Between the brake rod of an exercise bike and its brake shoe sits a sprung plunger. It makes the rod press softly at first, then solidly for an emergency stop.

Datum: the underside of a 16 mm washer on the rod, measured downwards.
- The rod's spigot, 8 mm across, ends at 17.5 mm. An M5 screw there, with a head 9.5 x 2.75, keeps the plunger on.
- The steel plate of the shoe lies at 26 mm and tilts up to 2 degrees.
- Spring: 17.5 outside, 12.5 inside, 24 mm long as fitted, 34 N/mm. It pushes the plunger away from the washer.
- After 5 mm of spring travel the plunger must meet the washer.
- Worst load when solid: 1000 N, from 250 N on the brake lever's grip at a leverage of 4.
- Felt dust and sweat; 3,000 a year.

All features are round, so it is turned from 11SMnPb30 bar and zinc plated. A flange 18 mm across and 2 thick carries the spring, which leaves the spring its 24 mm. The 12 mm stem guides the coils from inside. The whole plunger is 21 mm long, so it meets the washer after exactly 5 mm.

The bore slides on the spigot with 0.2 mm of play. From the face, a pocket 10 wide and 8.5 deep takes the screw head. At the end of the travel the head is still 0.75 mm inside, so it never touches the shoe. The wall round the pocket is the weakest section: 1000 N on 35 mm² is 29 MPa.

The face is flat only to 12 mm across, then falls back 0.5 mm to the rim, so a tilted shoe is not pressed by the flange's edge.

CAD program (FreeCAD, mm):

```python
"""Brake plunger. z runs up the rod from the face that presses the shoe; as fitted, the washer's underside is at z = 26."""

import FreeCAD as App
import Part
from FreeCAD import Vector

PRESS_L = 24
PLUNGER_D, PLUNGER_FLANGE, PLUNGER_TRAVEL, PLUNGER_BORE, PLUNGER_POCKET = 12, (18, 2), 5, 8.2, (10, 8.5)  # at the end of its travel it pushes solid

PLUNGER_L = PLUNGER_FLANGE[1] + PRESS_L - PLUNGER_TRAVEL
PLUNGER_STEPS = [(PLUNGER_D, 0), (PLUNGER_FLANGE[0], 0.5), PLUNGER_FLANGE, (PLUNGER_D, PLUNGER_FLANGE[1]), (PLUNGER_D, PLUNGER_L)]  # crowned, as the shoe tilts under it

profile = Part.makePolygon(
    [Vector(0, 0, 0), *[Vector(d / 2, 0, z) for d, z in PLUNGER_STEPS], Vector(0, 0, PLUNGER_L), Vector(0, 0, 0)]
)
plunger = Part.Face(profile).revolve(Vector(0, 0, 0), Vector(0, 0, 1), 360)
plunger = plunger.cut(Part.makeCylinder(PLUNGER_BORE / 2, PLUNGER_L))
plunger = plunger.cut(Part.makeCylinder(PLUNGER_POCKET[0] / 2, PLUNGER_POCKET[1]))

result = plunger
Part.show(result)
```
